At each rear corner of a power wheelchair, one piece must join the frame's sloping beam to the wheel's gear motor and hold the stem of an anti-tip roller. From the wheel's axle, in the beam's mid-plane (x rearward, y up), the beam's end face is centred at (-89.9, 52.6); the beam is 55 mm wide and 20 mm thick, falls rearward at 36°, and has two M8 threads 12 mm and two 5 mm dowels 22 mm either side of its middle. The gear motor mounts from inboard with a 50 mm spigot, 28 mm long, and four M8 threads on a 76 mm circle, the first at -54°; the stem is a 24 mm tube that points forward 56 mm below the axle, cross-pinned at x = -60 by a 6 mm spring pin, the wheel's parts turn 31 mm outboard of the mid-plane, a kerb puts 1.4 kN on the wheel 65 mm outboard, and 600 pieces are made a year.

The stem sets the thickness. A 24.2 mm socket in a 30 mm block leaves 2.9 mm of wall on each side, and 30 mm also houses the motor's 28 mm spigot. The outer face then lies 15 mm from the mid-plane, well clear of the wheel.

I mill it from a block of 6061-T6, because holes enter from the face and from the edges.

The kerb load gives 1.4 kN × 65 mm = 91 N m. A kerb pushes the wheel up and back, which can be square to the beam, so all of it can twist the beam joint. Two dowels 44 mm apart take the twist at 2.1 kN each. One sits in a round hole and the other in a short slot, so the joint closes despite small pitch errors. The slot gives way along the pair's line, so the dowel in the round hole also takes the 1.4 kN itself: 2.5 kN in all, 127 MPa in shear, about half of the 240 MPa at which a soft steel pin shears. The M8 heads sit in two windows behind a 12 mm wall, and a hole through the far side of each window admits a straight key. Both holes cross the motor's bore, so these screws are tightened before the motor goes in, with a key at least 150 mm long.

The part in CadQuery (millimetres):

```python
"""Motor block. Joins the beam's foot, the gearmotor and the anti-tip stub; the wheel hides most of it."""

import math
import cadquery as cq

EDGE = 1
CLEAR = {3: 3.4, 4: 4.5, 5: 5.5, 6: 6.6, 8: 9}
ACCESS = {5: 5.5, 6: 8, 8: 8}  # holes through which a straight key reaches a cap screw
DOWEL = (5, 12)
DOWEL_EDGE = 5.5
SLOT_PLAY, SLOT_TRAVEL = 0.04, 0.25  # the second dowel of a pair slips into a slot: its room across and along the pair's line


def along(origin, angle, s, w=0):
    """The point s along and w to the left of a line through origin."""
    a = math.radians(angle)
    return (origin[0] + s * math.cos(a) - w * math.sin(a), origin[1] + s * math.sin(a) + w * math.cos(a))


def less(p, q):
    return (p[0] - q[0], p[1] - q[1])


ORIGIN = (0, 0)
BEAM_HEAD, BEAM_ANGLE, BEAM_LEN, BEAM_W = (-462, 453), -36, 460, 55
END_SCREWS, END_WALL, WINDOW_W = (-12, 12), 12, {6: 17, 8: 20}  # screws into the beam's end, seated in windows; the windows' widths for M6 and M8
BEAM_WINDOWS = (52, 42)
WINDOW_R = 3.5
BEAM_FOOT = along(BEAM_HEAD, BEAM_ANGLE, BEAM_LEN)
AXLE = (0, 130)
BLOCK_T, BLOCK_R, MOTOR_PILOT, MOTOR_PCD, MOTOR_CLOCK = 30, 52, 50, 76, -54
MOTOR_SCREWS = [along(ORIGIN, MOTOR_CLOCK + 90 * k, MOTOR_PCD / 2) for k in range(4)]
STUB_Z = 74
STUB_D = 24
STUB_END = -45
STUB_PIN = -60


def rounded(corners):
    """A block of the plate's thickness, centred on XY, through (x, y, radius) corners."""
    block = (
        cq.Workplane("XY", origin=(0, 0, -BLOCK_T / 2))
        .polyline([(x, y) for x, y, _ in corners])
        .close()
        .extrude(BLOCK_T)
    )
    for x, y, r in corners:
        block = block.edges(cq.selectors.NearestToPointSelector((x, y, 0))).fillet(r)
    return block


foot, stub = less(BEAM_FOOT, AXLE), STUB_Z - AXLE[1]
high, low = (along(foot, BEAM_ANGLE, 0, w) for w in (36, -36))
part = rounded([(*high, 3), (*low, 3), (-80, -8, 12), (-80, stub - 17, 4), (-40, stub - 17, 10), (-22, -BLOCK_R, 12), (BLOCK_R, -BLOCK_R, 42), (BLOCK_R, 20, 42)])

# The two windows that take the heads of the screws into the beam's end
h, length = WINDOW_W[8] / 2, BEAM_WINDOWS[1]
window = rounded([(0, -h, WINDOW_R), (length, -h, h - 0.5), (length, h, h - 0.5), (0, h, WINDOW_R)]).rotate((0, 0, 0), (0, 0, 1), BEAM_ANGLE)
for w in END_SCREWS:
    part = part.cut(window.translate((*along(foot, BEAM_ANGLE, END_WALL, w), 0)))
part = part.faces("|Z").edges().chamfer(EDGE)

# The joint's face: X runs across the beam, the normal points into the block
joint = cq.Plane(
    origin=(*foot, 0),
    xDir=(*along(ORIGIN, BEAM_ANGLE, 0, 1), 0),
    normal=(*along(ORIGIN, BEAM_ANGLE, 1), 0),
)
screws = [(w, 0) for w in END_SCREWS]
part = part.cut(cq.Workplane(joint).pushPoints(screws).circle(CLEAR[8] / 2).extrude(END_WALL))

# What slips onto two pressed dowels: a hole that locates, and a slot that points at it and takes the twist
dowel_w, depth = BEAM_W / 2 - DOWEL_EDGE, DOWEL[1] / 2 + 0.5
width = DOWEL[0] + SLOT_PLAY
part = part.cut(cq.Workplane(joint).center(dowel_w, 0).circle(DOWEL[0] / 2).extrude(depth))
part = part.cut(cq.Workplane(joint).center(-dowel_w, 0).slot2D(width + SLOT_TRAVEL, width).extrude(depth))

# The access holes from the screws' seats out through the far side of their windows
part = part.cut(cq.Workplane(joint).workplane(offset=END_WALL).pushPoints(screws).circle(ACCESS[8] / 2).extrude(200))

# Motor
bottom = cq.Workplane("XY", origin=(0, 0, -BLOCK_T / 2))
part = part.cut(bottom.circle((MOTOR_PILOT + 0.2) / 2).extrude(BLOCK_T))
part = part.cut(
    cq.Workplane("XY", origin=(0, 0, -BLOCK_T / 2)).pushPoints(MOTOR_SCREWS).circle(CLEAR[8] / 2).extrude(BLOCK_T)
)

# Stub and its pin
part = part.cut(cq.Workplane("YZ", origin=(-80, stub, 0)).circle((STUB_D + 0.2) / 2).extrude(STUB_END + 80))
part = part.cut(cq.Workplane("XY", origin=(STUB_PIN, stub, -BLOCK_T / 2)).circle(6 / 2).extrude(BLOCK_T))

result = part
```
